Behind a 19 inch amplifier we need one part that does two jobs: carry the amplifier's rear end, and hold the hoses and cables that pass behind it.

Datum: the lower edge of the amplifier's rear wall, at the middle of the bay. The amplifier is 427 mm wide and weighs about 8 kg, half of it at the rear. It slides in from the front and may sag by a few millimetres on its way. Steel webs stand at x ±223.2 mm, each with M4 threads 18 mm in front of and behind the wall, 22.95 mm below its edge.

Five 6 mm hoses run front to rear below that edge, at x -180, -150, -120, -90 and -60. Three 9.4 mm cables run at -105, -75 and -45. They are fixed with cable ties. We build 40 a year.

A flat bridge between the webs does both jobs. It is laser cut from 2.28 mm DC01 and zinc plated. Both ends fold down by 32 mm, which brings them over the M4 threads.

The bridge is 64 mm deep and centred on the amplifier's rear wall. The front 32 mm carries the amplifier; the rear 32 mm stays open for lacing. Along the front edge a lip bends down at 30° and drops about 6 mm, so a sagging amplifier rides up on it instead of butting against an edge. The lip also stiffens the sheet.

In the rear half are 26 slots, 14 x 4 mm, at 15 mm pitch. All hoses and cables lie at multiples of 15 mm, and the slots lie midway between, so each tie goes up through one slot and down through the next, with its line between them.

CAD program (build123d, mm):

```python
"""Lacing bar. Its top on z = 0. The amplifier's rear rests on the front half; hoses and sensor cables are tied under the other."""

from build123d import *

LOWER_Z = 168.3
UPPER_Z = 487.3
U = 44.45
RACK_Z = (LOWER_Z + UPPER_Z) / 2
AMPLIFIER_Z, VALVE_BOX_Z, CONTROLLER_Z = (RACK_Z + k * U for k in (3, 2, 1))
BEARER_X = 223.2
CASE_FLOOR = -21.5
BAR_W = 64
BAR_H = 32
BAR_T = 2.28
BAR_Z = AMPLIFIER_Z + CASE_FLOOR
BAR_SCREW, BAR_SLOT, BAR_SLOT_Y, BAR_PITCH, BAR_SLOTS, BAR_LIP, BAR_LIP_ANGLE = 18, (14, 4), 11, 15, 26, 11, 30
CORNERS = [(-1, -1), (1, -1), (1, 1), (-1, 1)]
UP = (0, 0, 1)
RIGHT = (1, 0, 0)
REAR = (0, 1, 0)
BELOW = (Align.CENTER, Align.CENTER, Align.MAX)


def spot(x, y, z, way=UP, across=None):
    """A place on a face that looks along way; holes and screws run the other way."""
    return Location(Plane((x, y, z), x_dir=across or (REAR if way[0] else RIGHT), z_dir=way))


def drill(places, d, depth):
    with Locations(*places):
        Cylinder(d / 2, depth, align=BELOW, mode=Mode.SUBTRACT)


def outline(*corners):
    """A face through corners (x, y) or (x, y, radius)."""
    points = [c[:2] for c in corners]
    clockwise = sum(a[0] * b[1] - a[1] * b[0] for a, b in zip(points, points[1:] + points[:1])) < 0
    with BuildSketch() as face:
        Polygon(*(points[::-1] if clockwise else points), align=None)
        for x, y, radius in (c for c in corners if len(c) == 3):
            fillet(face.vertices().sort_by_distance((x, y, 0))[0], radius)
    return face.sketch


def bent_channel(w, h, t):
    """Sheet bent to a U at an inside radius of one thickness: its back on y = 0, its legs toward +y."""
    return outline((-w / 2, h), (-w / 2, 0, 2 * t), (w / 2, 0, 2 * t), (w / 2, h), (w / 2 - t, h), (w / 2 - t, t, t), (t - w / 2, t, t), (t - w / 2, h))


def lead_in():
    """The lip along the front of a bar whose top is on z = 0. It lifts a unit that sags on its way in."""
    bend = Axis((0, -BAR_W / 2, -2 * BAR_T), RIGHT)
    with BuildPart() as lip:
        with BuildSketch(Plane.XZ.offset(BAR_W / 2)):
            Rectangle(2 * BEARER_X - 5 * BAR_T, BAR_T, align=(Align.CENTER, Align.MAX))
        revolve(axis=bend, revolution_arc=BAR_LIP_ANGLE)
        extrude(lip.faces().sort_by(Axis.Y)[0], BAR_LIP)
    return lip.part


with BuildPart() as bar:
    extrude(Plane.XZ * Rot(0, 0, 180) * bent_channel(2 * BEARER_X, BAR_H, BAR_T), BAR_W / 2, both=True)
    add(lead_in())
    with BuildSketch():
        with Locations((0, BAR_SLOT_Y)), GridLocations(BAR_PITCH, 1, BAR_SLOTS, 1):
            SlotOverall(*BAR_SLOT, rotation=90)
    extrude(amount=-BAR_T, mode=Mode.SUBTRACT)
    drill([spot(sx * BEARER_X, sy * BAR_SCREW, VALVE_BOX_Z - BAR_Z, (sx, 0, 0)) for sx, sy in CORNERS], 5, BAR_T)

result = bar.part
```
